Please draw the shaft of a 400 W servo motor. z runs rearward from the motor's mounting face, in mm.

- Drive end: 14 h6 from z = -30, key 5 x 5 x 20 centred at -17.5, M4 thread 15 deep. A lip seal runs on it from -3 to 1.
- Front bearing 15 x 11, inner ring 21.4 outside, from 2.7. Rear bearing 10 x 8, inner ring 15.1 outside, from 84.5, pushed forward by a 40 N spring.
- Two rotor cores, 16 bore, from 25 to 73, fitted from the rear, with one key 4 x 4 x 45 ending at 73.
- Encoder hub, 6 bore and 15 deep, starting at 97; two M3 set screws at 101.3, the first in line with the keys and the second 120 degrees round from it.

Loads are 196 N across at -15, 68 N along either way, 3.8 N m peak, up to 5,000 rpm. 5,000 a year.

Everything turning hangs on this piece, so its seats must run true to each other. I turn it from C45, then grind all seats in one holding between centres. The drive end's centre hole shares the M4 thread's mouth.

The diameters fall away from a 19.5 mm collar, so each part slides on from its own end: 15 and 14 mm forward; 16, 13, 10, 9 and 6 mm rearward. The collar stops the front bearing on one side and the cores on the other. The 13 mm step stops the rear bearing and the 9 mm neck stops the encoder hub. Reliefs 0.25 mm deep let the wheel run out at four seats.

Bending at the front bearing is 196 x 23.2 = 4,550 N mm, or 15 MPa in the 14.5 mm relief.

A push rearward moves the collar away from the front bearing, so only the press fit on 15.001 to 15.009 mm and the spring resist it. A flat on the encoder's stub gives the first set screw its angle; the second bears on the round.

The model, in CadQuery:

```python
"""Shaft."""

import cadquery as cq
from math import radians, tan

COUNTERSINK = 0.2
RUN_OUT = 2  # pitches of drilled hole under a blind thread
FRONT_BEARING, REAR_BEARING = (15, 35, 11, 21.4), (10, 26, 8, 15.1)  # 6202 and 6000, clearance C3: bore, outside, width, inner ring
FRONT_BEARING_Z, REAR_BEARING_Z = 2.7, 84.5
PLATE_Z = FRONT_BEARING_Z + FRONT_BEARING[2]
SHEET_T, SHEETS, STACK_Z = 0.5, 96, 25
STACK_L = SHEETS * SHEET_T
STACK_END = STACK_Z + STACK_L
CORE_BORE = 16
CORE_KEY_W = 4
CORE_KEY_L = 45
CORE_KEYWAY_DEPTH = 2.5
CORE_KEY_Z = STACK_END - CORE_KEY_L / 2
SHAFT_D, SHAFT_OUT, SHAFT_THREAD, SHAFT_THREAD_L = 14, 30, 4, 15  # 14 h6 x 30 shaft end of the 60 mm frame
KEY_W, KEY_L, KEY_Z, KEYWAY_DEPTH = 5, 20, -17.5, 3  # DIN 6885 A
KEYWAYS = [(KEY_Z, KEY_L + 0.2, KEY_W - 0.02, SHAFT_D / 2 - KEYWAY_DEPTH),  # P9: middle, length, width, floor
           (CORE_KEY_Z, CORE_KEY_L + 0.2, CORE_KEY_W - 0.02, CORE_BORE / 2 - CORE_KEYWAY_DEPTH)]
FRONT_JOURNAL_D, REAR_JOURNAL_D, CORE_SEAT_D = FRONT_BEARING[0] + 0.005, REAR_BEARING[0] + 0.004, CORE_BORE + 0.025  # journals k5
COLLAR_D, REAR_SHOULDER_D, NECK_D, STUB_D = 19.5, 13, 9, 5.98
JOURNAL_Z, CORE_SEAT_END, REAR_JOURNAL_END, STUB_Z, SHAFT_END = FRONT_BEARING_Z, STACK_END, 93, 97, 111
FLAT_AT, FLAT_L = 2.5, 5  # for the encoder's first set screw, in line with the keys
UNDERCUT_W, UNDERCUT = 1.5, 0.25  # grinding reliefs
CENTRE_D = 2.5
END_CENTRE_D, END_BORE_D, END_BORE_L = 6.7, 4.3, 3.2  # centre hole DIN 332-2 D M4 in the drive end, for grinding between centres
SET_SCREW_Z = 101.3


def slope(length, angle):
    return length * tan(radians(angle))


def turned(points):
    """The section through the points, (radius, z), revolved about Z."""
    return cq.Workplane("XZ").polyline(points).close().revolve(360, (0, 0, 0), (0, 1, 0))


def tapped(d, depth, pitch):
    """A tapped hole, mouth at z = 0: the thread, and the tap drill's run-out below it."""
    core, floor = (d - pitch) / 2, depth + RUN_OUT * pitch
    return turned([(0, 0), (d / 2 + COUNTERSINK, 0), (d / 2, -COUNTERSINK), (d / 2, -depth), (core, -depth), (core, -floor), (0, -floor - slope(core, 20))])


def shaft_profiles(stock=0):
    """The two ends of the shaft, each from its tip to the collar; stock is left on the seats for grinding."""
    end, front, rear, seat, stub = (d / 2 + stock for d in (SHAFT_D, FRONT_JOURNAL_D, REAR_JOURNAL_D, CORE_SEAT_D, STUB_D))
    collar, shoulder, neck = COLLAR_D / 2, REAR_SHOULDER_D / 2, NECK_D / 2
    return ([(SHAFT_D / 2 - 0.8 + stock, -SHAFT_OUT), (end, -SHAFT_OUT + 0.8), (end, JOURNAL_Z - 1.5), (front, JOURNAL_Z),
             (front, PLATE_Z), (collar - 0.3, PLATE_Z), (collar, PLATE_Z + 0.3)],
            [(stub - 0.4, SHAFT_END), (stub, SHAFT_END - 0.4), (stub, STUB_Z), (neck, STUB_Z), (neck, REAR_JOURNAL_END + 1.5),
             (rear, REAR_JOURNAL_END), (rear, REAR_BEARING_Z), (shoulder, REAR_BEARING_Z), (shoulder, CORE_SEAT_END + 1.5),
             (CORE_SEAT_D / 2 - 0.4, CORE_SEAT_END + 1.5), (seat, CORE_SEAT_END), (seat, STACK_Z), (collar - 0.3, STACK_Z), (collar, STACK_Z - 0.3)])


SHAFT_RELIEFS = [(FRONT_JOURNAL_D, PLATE_Z - UNDERCUT_W), (CORE_SEAT_D, STACK_Z), (REAR_JOURNAL_D, REAR_BEARING_Z), (STUB_D, STUB_Z)]

front, rear = shaft_profiles()
part = turned([(0, -SHAFT_OUT), *front, *rear[::-1], (0, SHAFT_END)])

for d, z in SHAFT_RELIEFS:
    r = d / 2 - UNDERCUT
    part = part.cut(turned([(r, z), (r + 1, z), (r + 1, z + UNDERCUT_W), (r, z + UNDERCUT_W)]))

part = part.cut(turned([(0, SHAFT_END), (0, SHAFT_END - slope(CENTRE_D / 2, 60)), (CENTRE_D / 2, SHAFT_END)]))

cone_r, bore_r = END_CENTRE_D / 2, END_BORE_D / 2
end_centre = turned([(0, 0), (cone_r, 0), (bore_r, slope(cone_r - bore_r, 60)), (bore_r, END_BORE_L), (0, END_BORE_L + slope(bore_r, 20))])
end_thread = tapped(SHAFT_THREAD, SHAFT_THREAD_L, 0.7).rotate((0, 0, 0), (1, 0, 0), 180)
part = part.cut(end_centre.translate((0, 0, -SHAFT_OUT))).cut(end_thread.translate((0, 0, -SHAFT_OUT)))

for z, length, width, floor in KEYWAYS:
    keyway = cq.Workplane(cq.Plane((0, floor, z), (0, 0, 1), (0, 1, 0))).slot2D(length, width).extrude(width)
    part = part.cut(keyway)

flat = cq.Workplane("XY").box(STUB_D, 1, FLAT_L, centered=(True, False, True)).translate((0, FLAT_AT, SET_SCREW_Z))
result = part.cut(flat)
```
